Copper switch contacts lose their grip as they warm, so something else has to supply the force. Each contact is a U-shaped copper jaw, 25 mm long, that hangs from a copper conductor, 22 mm wide and 4 mm thick.

Datum: the conductor's lower face. The jaw's shoulders are 22 mm over; between 19 and 30 mm down, its legs' outer faces are 7.8 mm apart when a blade is in. One M6 screw from above holds the jaw. Under its head, on the conductor, lies a conical washer, 14 mm wide and 1.5 mm high when tight.

Press each leg inward with about 43 N, 22 mm down. The jaw must also not swivel on its single screw. Blades pass thousands of times, in warm, dry air. Six go into each unit: 9,000 a year.

At 9,000 a year a stamping die pays. The part is a strip of C45, 12 mm wide and 1 mm thick, formed soft to an inverted U, then hardened, tempered and zinc coated.

Its back lies on the washer, 5.5 mm above the datum, under the head of the jaw's own screw, so it needs no fixing of its own. Once fitted, the legs run down past the conductor with about 0.1 mm on each side. That close fit keys the spring to the conductor, and its flanks beside the jaw's shoulders keep the jaw from swivelling. From 8 mm down they lean inward and press on the jaw's legs about 22 mm down.

Each leg is a cantilever 27.5 mm long. At 43 N its root sees 43 x 27.5 / (12 x 1² / 6) = 590 MPa. Soft steel would yield at that; hardened and tempered C45 holds it.

Tips formed 7.8 mm apart, just the width over the jaw's legs with a blade in, would touch but not press. At 43 N each leg bends 43 x 27.5³ / (3 x 210,000 x 1) = 1.4 mm, and the 6 mm of back between screw head and leg adds 43 x 27.5² x 6 / 210,000 = 0.9 mm. So each tip is formed 2.3 mm further in, and the two stand 3.2 mm apart when free.

The same load opens each leg at its knee, 13.5 mm below the back, by 43 x 13.5² x (3 x 27.5 - 13.5) / (6 x 210,000) + 43 x 27.5 x 6 x 13.5 / 210,000 = 0.9 mm. Flanks formed upright would so move away from the jaw's shoulders and let it swivel. They therefore lean in too, by 0.8 mm at the knee. With its tips spread to about 8 mm, the spring slides over conductor and jaw from the conductor's end, and its flanks then stand nearly upright. Pushed on from above, it would have to open to 22 mm and would stay bent.

The part in build123d (millimetres):

```python
"""Jaw spring."""

from build123d import *

COPPER = 4
SNUG6 = 6.2
STRAP_WIDE = 22
LIGHT_LEAF = 1
LEAF_WIDE = 12
CONE6 = 1.5
JAW = 1.5
BLADE = 4.8
TIP_IN = 2.3  # the legs are formed this much further in; jaw and blade open them
KNEE_IN = 0.8


def level(z):
    return Plane.XY.offset(z)


def front(y):
    return Plane.XZ.offset(-y)


def outline(*corners):
    """A polygon in the sketch that is being drawn; a corner is (u, v) or (u, v, radius)."""
    with BuildSketch() as polygon:
        with BuildLine():
            Polyline([corner[:2] for corner in corners], close=True)
        make_face()
        for u, v, radius in (corner for corner in corners if len(corner) == 3):
            fillet(polygon.vertices().sort_by_distance((u, v, 0))[0], radius)
    add(polygon.sketch)


def plate(plane, thick, *corners, mode=Mode.ADD):
    with BuildSketch(plane) as face:
        outline(*corners)
    extrude(face.sketch, thick, dir=plane.z_dir, mode=mode)


def fold(plane, wide, thick, *points, radius=None):
    """Extrudes a bent section. The metal lies left of the points; bends have a radius of one thickness if none is given."""
    inner, path = radius or thick, [Vector(point) for point in points]
    lefts = [Vector(0, 0, 1).cross(b - a).normalized() for a, b in zip(path, path[1:])]
    near, far = [], []
    for p, a, b in zip(path, lefts[:1] + lefts, lefts + lefts[-1:]):
        q, turn = p + (a + b) * (thick / (1 + a.dot(b))), a.cross(b).Z
        near.append((p.X, p.Y, inner + thick * (turn > 0))[:2 if a is b else 3])
        far.append((q.X, q.Y, inner + thick * (turn < 0))[:2 if a is b else 3])
    plate(plane, wide, *near, *reversed(far))


def u_strip(wide, thick, radius, hole, *leg):
    """A strip bent to a U that opens downward, with a hole in its back. The points run along the inside of one leg, from its tip."""
    fold(front(wide / 2), wide, thick, *[(-x, z) for x, z in leg], *reversed(leg), radius=radius)
    holes(level(leg[-1][1]), hole, (0, 0), reach=thick)


def pads(plane, high, size, *points, taper=0, mode=Mode.ADD):
    """Extrudes a circle (diameter) or a rounded rectangle (wide, long, radius) at each point."""
    with BuildSketch(plane) as faces, Locations(*points):
        RectangleRounded(*size) if isinstance(size, tuple) else Circle(size / 2)
    extrude(faces.sketch, high, taper=taper, mode=mode)


def holes(plane, size, *points, reach=6):
    """Cuts through the sheet that lies within reach of the plane."""
    pads(plane.offset(-reach), 2 * reach, size, *points, mode=Mode.SUBTRACT)


thick = LIGHT_LEAF
wide = LEAF_WIDE
thick = thick
hole = SNUG6
back = COPPER + CONE6
knee = -8
tip = (BLADE / 2 + JAW - TIP_IN, -22)

half = STRAP_WIDE / 2 + 0.15
with BuildPart() as spring:
    u_strip(wide, thick, 1.5 * thick, hole, tip, (half - KNEE_IN, knee), (half, back))

result = spring.part
```
